The drone's spray tank is refilled every few minutes by someone in wet gloves. Design the cap for its filler.

Measure from the neck's mouth, downward. The neck is 95 mm across with a 3 mm pitch thread from 1.5 to 12.5 mm below the mouth, and the tank's top is 31 mm below it. It seals on a narrow raised ring, 82 to 85 mm across. A foam gasket 3 mm thick and 95.5 mm across goes between, to be squeezed to 2 mm; it must stay in the cap when the cap is off. Air has to enter as the tank empties, through a bought rubber valve that snaps into a 5 mm hole in a 3 mm wall. The aircraft's frame passes above, 64 mm behind the neck's axis, and the cap lifts straight up past it. Farm chemicals, sun; 300 a year.

Polypropylene stands up to the chemicals and moulds cheaply. Sun makes the plain grade brittle, so the cap must be moulded in a UV-stabilised one. For 300 caps a mould that unscrews itself isn't worth its price, so the cap is moulded plain and its thread is cut afterwards.

The cap is 102 mm across and 20 mm high. Its top is 3 mm thick, as the vent valve needs, with the 5 mm hole in the middle. With the gasket squeezed, the skirt ends 15 mm below the neck's mouth, well clear of the tank, and about 8.5 mm of thread is engaged.

Above the thread is a groove 6 mm high and 95.4 mm across. The cutting tool runs out there, and the 95.5 mm gasket snaps in behind the thread and stays.

For wet gloves there are 24 upright ribs, 1 mm proud. Over them the cap is 104 mm across, so it passes the frame with 12 mm to spare.

CAD program (build123d, mm):

```python
"""Filler cap. Ribbed for the hand, with a hole for the vent valve. Its open end is at z = 0."""

from build123d import *

LEAD_IN = 0.5
CAP_WALL, CAP_RELIEF = 3, 0.4  # a cap's thread runs out in a groove that is so much wider
FILLER_D = 95
FILLER_PITCH = 3
FILLER_CAP_D, FILLER_CAP_H, FILLER_RIBS, VENT_D = 102, 20, 24, 5


def section_z(steps):
    """The half section of a piece turned about z, from (diameter, z) corners."""
    with BuildSketch(Plane.XZ) as half:
        Polygon(*[(d / 2, z) for d, z in steps], align=None)
    return half.sketch


def cap_bore(d, pitch, floor):
    """The corners of a cap's threaded bore, from its floor to its mouth at z = 0."""
    return [(d + CAP_RELIEF, floor), (d + CAP_RELIEF, floor - 2 * pitch), (d, floor - 2 * pitch), (d, LEAD_IN), (d + 1, 0)]


def grip_ribs(d, count, size):
    with BuildSketch() as ribs:
        with PolarLocations(d / 2 - size / 4, count):
            Circle(size / 2)
    return ribs.sketch


floor = FILLER_CAP_H - CAP_WALL
with BuildPart() as cap:
    revolve(section_z([(FILLER_CAP_D, 0), (FILLER_CAP_D - 1.4, FILLER_CAP_H - 1), (FILLER_CAP_D - 3, FILLER_CAP_H), (VENT_D, FILLER_CAP_H),
                       (VENT_D, floor), *cap_bore(FILLER_D, FILLER_PITCH, floor)]), Axis.Z)
    extrude(grip_ribs(FILLER_CAP_D, FILLER_RIBS, 4), FILLER_CAP_H - 2, taper=1)

result = cap.part
```
